This part is the backbone of a drill-driven cylinder hone, and 20,000 are needed a year. Distances run rearward from the front face of the hub that it carries. The hub has an M6 right-hand thread, seats at 11 mm, and has a front countersink 8.5 mm wide, narrowing at 45 degrees to 6.2 mm. A cone with an 8.2 mm bore slides between 15 and 47 mm. A nut with an M10 x 1 thread, 8 mm long, must travel between 49 and 67 mm, stopped in front by a DIN 6799 clip of size 7 and behind by the part itself. An 8 mm wound-wire shaft enters the rear end, its free length starting at 88.5 mm and its tip at 76.5 mm. The part carries 2 N m clockwise and 320 N of spring thrust, in oil and grit. A braking drill must not loosen the hub.

Nut, cone and hub all go on from the front, so the diameters fall that way: an 11 mm socket, the M10 x 1 thread, an 8 mm guide and the M6 stud. That order also suits cold heading from C10C in one piece, with threads and clip groove rolled and zinc plating against damp.

The socket's shoulder at 67 mm is the nut's rear stop. The groove is 7 mm across and ends at 49 mm, so the clip stops the nut there. The stud is the weakest section: 2 N m on a 4.8 mm root gives about 92 MPa of shear, which is modest for this steel.

The socket is bored 8.2 mm wide and 12 mm deep with a lead-in, leaving 1.4 mm of wall. Six flats, 10.2 mm across and 10 mm long, crimp it on the shaft. Drive tightens the right-hand thread. Against braking, the stud's end is cupped and staked out to 6.7 mm in the hub's countersink.

CAD program (CadQuery, mm):

```python
"""Spindle. Once fitted, its socket is crimped and its stud staked."""

import math

import cadquery as cq

EDGE = 0.5  # broken edges
COUNTERSINK_D = 8.5
POCKET_X = 11
RELIEF_D = 6.2  # the narrow end of the hub's countersink
STUD_D = 6
CUP_D, CUP_DEPTH, STAKE_D = 4, 1.5, 6.7  # the end is staked in the countersink, so that a braking drill can't undo the hub
GUIDE_D = 8  # the cone slides here
THREAD_X = 49
THREAD_D = 10
SOCKET_X = 67
CLIP_BORE = 7
CLIP_GROOVE = 0.95
SPINDLE_L = 88.5
SOCKET_D, CRIMP_AF, CRIMP_L = 11, 10.2, 10
SOCKET_BORE, CRIMP_BORE, SOCKET_DEPTH = 8.2, 7.7, 12  # before and after crimping
SUNK = (COUNTERSINK_D - RELIEF_D) / 2


def socket_room(crimped):
    """What a socket lacks, from its mouth inward: its bore with a lead-in and, once it is crimped on the flexible shaft, six flats."""
    room = cq.Workplane("XY").circle(SOCKET_BORE / 2).extrude(SOCKET_DEPTH)
    if crimped:
        flats = (
            cq.Workplane("XY")
            .circle(SOCKET_D)
            .polygon(6, CRIMP_AF / math.cos(math.radians(30)))
            .extrude(CRIMP_L)
            .rotate((0, 0, 0), (0, 0, 1), 30)
        )
        squeezed = cq.Workplane("XY").circle(SOCKET_BORE / 2).circle(CRIMP_BORE / 2).extrude(CRIMP_L)
        room = room.cut(squeezed).union(flats)
    return room.union(cq.Workplane(obj=cq.Solid.makeCone(SOCKET_BORE / 2 + EDGE, SOCKET_BORE / 2 - EDGE, 2 * EDGE)))


def spindle_outline(stud=STUD_D, thread=THREAD_D):
    """Stud, guide, thread and socket, as (radius, station)."""
    return [(0, 0), (stud / 2 - EDGE, 0), (stud / 2, EDGE), (stud / 2, POCKET_X),
            (GUIDE_D / 2, POCKET_X), (GUIDE_D / 2, THREAD_X), (thread / 2, THREAD_X + (thread - GUIDE_D) / 2),
            (thread / 2, SOCKET_X), (SOCKET_D / 2, SOCKET_X), (SOCKET_D / 2, SPINDLE_L)]


fitted = True

spindle = (
    cq.Workplane("XZ")
    .polyline(spindle_outline() + [(0, SPINDLE_L)])
    .close()
    .revolve(360, (0, 0, 0), (0, 1, 0))
)
clip_groove = (
    cq.Workplane("XY", origin=(0, 0, THREAD_X - CLIP_GROOVE))
    .circle(GUIDE_D)
    .circle(CLIP_BORE / 2)
    .extrude(CLIP_GROOVE)
)
spindle = spindle.cut(clip_groove)

if fitted:
    stake = (
        cq.Workplane("XZ")
        .polyline([(0, 0), (STAKE_D / 2, 0), (STAKE_D / 2, (COUNTERSINK_D - STAKE_D) / 2), (RELIEF_D / 2, SUNK), (0, SUNK)])
        .close()
        .revolve(360, (0, 0, 0), (0, 1, 0))
    )
    cup = cq.Workplane(obj=cq.Solid.makeCone(CUP_D / 2, 0, CUP_DEPTH))
    spindle = spindle.union(stake).cut(cup)

room = socket_room(crimped=fitted).rotate((0, 0, 0), (1, 0, 0), 180).translate((0, 0, SPINDLE_L))
result = spindle.cut(room)
```
